A picking arm turns a right angle between its third joint and the forearm. From the point where the two axes cross, the mouth for the joint lies 66 mm out along x, and the mouth for the forearm 73 mm up along z. The joint brings a hub of Ø99.92, 12 long, in a barrel of Ø112, with six M4 radial threads 6 mm behind the mouth. The forearm brings a spigot of Ø77.92, 9.5 long, under a Ø88 shoulder, with six M3 threads 5 mm behind. Both rings of threads are evenly spaced, with one thread toward +y. The joint's peak torque is 157 N m about x. Cables with plugs run through, the air is damp, and 100 are needed yearly.

Two different round ends and a smooth hollow way between them suit a casting. I sand cast it in A356 on a core.

The body is drawn through seven sections, from Ø112 to Ø88, with a wall of 4.5 round the outside of the bend and a little more at its sides. At Ø96 the peak torque gives 157 N m / 32,200 mm³ = 5 MPa, so casting sets the wall, not strength. On the inside of the bend the tilted sections crowd together, and an even inset of 4.5 would leave only about 3.4 there, which is 1.1 mm too thin for a cored sand casting with a wall of 4.5. So the hollow's three middle sections are 1.5 smaller across, and lie 0.75 toward the outside of the bend. That cuts the core back by 1.5 on the inside and by nothing on the outside, and leaves a wall of over 4.5 on the inside too.

Toward both ends the wall thickens, to 10 and 9 mm behind the sockets, because each socket is milled out of it and needs a ledge. That heavy metal would freeze last and turn porous, so a chill goes under each collar.

The sockets are Ø100 by 12 and Ø78 by 10, with walls of 6 and 5 that take countersunk screws. The M3 end is the tighter one: 157 / (3 × 0.039) = 1.3 kN on the worst screw if the spigot's fit helped nothing. Both sockets are milled, and the rest is painted.

The part in CadQuery (millimetres):

```python
"""Elbow."""

import math
import cadquery as cq

ELBOW_RISE = 73
WALL = 4.5
LARGE = dict(d=112, branch=66, socket=100, deep=12, screw=4)
SMALL = dict(d=88, socket=78, deep=10, screw=3)
RADIAL_SCREWS = 6
SINK = 0.3
CLEAR = {3: 3.4, 4: 4.5}


def polar(radius, angle):
    return radius * math.cos(math.radians(angle)), radius * math.sin(math.radians(angle))


def turned(rows):
    """A piece turned about Z from a half section given as (diameter, z)."""
    points = [(d / 2, z) for d, z in rows]
    return cq.Workplane("XZ").polyline(points).close().revolve(360, (0, 0, 0), (0, 1, 0)).val()


def axis_at(origin, way, x_dir):
    """A place whose z points along way."""
    return cq.Location(cq.Plane(origin=origin, xDir=x_dir, normal=way))


def radial(diameter, z, count=RADIAL_SCREWS):
    """Places on a cylinder, z pointing outward."""
    ways = [(*polar(1, k * 360 / count), 0) for k in range(count)]
    return [axis_at((w[0] * diameter / 2, w[1] * diameter / 2, z), w, (0, 0, 1)) for w in ways]


def sunk_hole(m, depth, sink=SINK):
    """A clearance hole with a countersink for an ISO 10642 head, from z = 0 down."""
    top = 2.24 * m + 2 * sink
    return turned([(0, 1), (top + 2, 1), (CLEAR[m], (CLEAR[m] - top) / 2), (CLEAR[m], -depth), (0, -depth)])


def socket_screws(size, mouth):
    """Radial screws of a socket; mouth lies in its face, z pointing in."""
    return [mouth * at for at in radial(size["d"], size["deep"] / 2)]


def socket_room(size):
    """The machined socket for a hub or spigot, with its lead-in; z points in."""
    socket, deep = size["socket"], size["deep"]
    return turned([(0, -1), (socket + 3, -1), (socket, 0.5), (socket, deep), (0, deep)])


ELBOW_MOUTHS = [(LARGE, axis_at((LARGE["branch"], 0, 0), (-1, 0, 0), (0, 1, 0))), (SMALL, axis_at((0, 0, ELBOW_RISE), (0, 0, -1), (0, 1, 0)))]
ELBOW_ROWS = [(54, 0, 0, 112), (39, 1, 15, 111), (25, 7, 30, 108), (13, 17, 45, 103), (5, 30, 60, 96), (1, 46, 75, 90), (0, 63, 90, 88)]


def elbow_body(inset, past):
    """The bend with a straight collar at each end; inset gives the hollow."""
    insets = [inset and inset + more for more in (5.5, 1.5, 0, 0, 0, 1.5, 4.5)]  # the wall thickens toward both sockets
    shifts = [inset and shift for shift in (0, 0, 0.75, 0.75, 0.75, 0, 0)]  # the hollow keeps off the inside of the bend, where the sections crowd together
    rims = []
    for (x, z, tilt, d), wall, shift in zip(ELBOW_ROWS, insets, shifts):
        c, s = polar(1, tilt)
        plane = cq.Plane(origin=(x, 0, z), xDir=(0, 1, 0), normal=(-c, 0, s))
        rims.append(cq.Workplane(plane).center(0, shift).circle(d / 2 - wall - shift).val())
    return (
        cq.Workplane(obj=cq.Solid.makeLoft(rims))
        .union(cq.Workplane(obj=cq.Solid.extrudeLinear(rims[0], [], cq.Vector(LARGE["deep"] + past, 0, 0))))
        .union(cq.Workplane(obj=cq.Solid.extrudeLinear(rims[-1], [], cq.Vector(0, 0, SMALL["deep"] + past))))
    )


elbow = elbow_body(0, 0).cut(elbow_body(WALL, 1))
for size, mouth in ELBOW_MOUTHS:
    elbow = elbow.cut(cq.Workplane(obj=socket_room(size).moved(mouth)))
    hole = sunk_hole(size["screw"], (size["d"] - size["socket"]) / 2 + 1)
    for at in socket_screws(size, mouth):
        elbow = elbow.cut(cq.Workplane(obj=hole.moved(at)))

result = elbow
```
